This shaft carries and turns a drive wheel of a household robot vacuum cleaner; 120,000 are needed a year. Measured from its wheel end, the wheel's blind bore is 4.42 mm across and 10.8 mm long, plain bushes of 5 mm bore stand at 11 to 15 mm and 28.4 to 32.4 mm, and a gear with a 4.86 mm bore, 9 mm long, begins at 19.1 mm and must not creep toward the wheel, where the case leaves 6.4 mm across. The shaft enters from the gear's side, through the first bush, before the wheel is pressed on; it then takes 10 N from the wheel at 7 mm and 0.6 N m when the wheel is stalled, on damp floors.

The order of assembly settles the diameters. The wheel's seat has to pass a 5 mm bush, so I step it down to 4.5 mm, which leaves room for a knurl. The journals are 4.94 mm. The gear sits on that same diameter, also knurled, since nothing has to pass over it but the gear itself. A collar 5.8 mm across and 1.5 mm wide ends at 19.1 mm and stops the gear.

The weakest section is the wheel's seat. At 0.6 N m it sees 16 × 600 / (π × 4.5³) = 34 MPa in shear, and bending adds about 4 MPa, so soft cold-heading steel is enough. Heading suits it: the seat is extruded and the collar upset, without the waste of turning down from 5.8 mm bar. Nickel plating guards it against damp. The shaft is 32 mm long, just short of the outer bush's end, and both ends are chamfered for entry.

CAD program (CadQuery, mm):

```python
"""Axle. The knurls under the wheel and the gear are not drawn."""

import cadquery as cq

WHEEL_X = 100
CASE_X = 119
CASE_DEPTH = 11.4
GEAR_Z = 2.1
BUSH = (5, 8, 4)

SHAFT_D, SEAT_D, COLLAR = 4.94, 4.5, (5.8, 1.5)  # a journal; a seat whose knurl passes the bush with room; the axle gear's stop


def pin_profile(d, length):
    return [(0, 0), (0.4 * d, 0), (d / 2, 0.15 * d), (d / 2, length - 0.15 * d), (0.4 * d, length), (0, length)]


AXLE_X = (WHEEL_X + 2, CASE_X + CASE_DEPTH + BUSH[2] - 0.4)
SHAFT_R, HUB_BOSS, GEAR_SEAT = SHAFT_D / 2, 12.8, CASE_X + GEAR_Z - AXLE_X[0]
AXLE_PROFILE = [*pin_profile(SEAT_D, 0)[:3], (SEAT_D / 2, HUB_BOSS - 2.5), (SHAFT_R, HUB_BOSS - 2), (SHAFT_R, GEAR_SEAT - COLLAR[1]), (COLLAR[0] / 2, GEAR_SEAT - COLLAR[1]),
                (COLLAR[0] / 2, GEAR_SEAT), (SHAFT_R, GEAR_SEAT), *pin_profile(SHAFT_D, AXLE_X[1] - AXLE_X[0])[3:]]

result = cq.Workplane("XZ").polyline(AXLE_PROFILE).close().revolve(360, (0, 0, 0), (0, 1, 0))
```
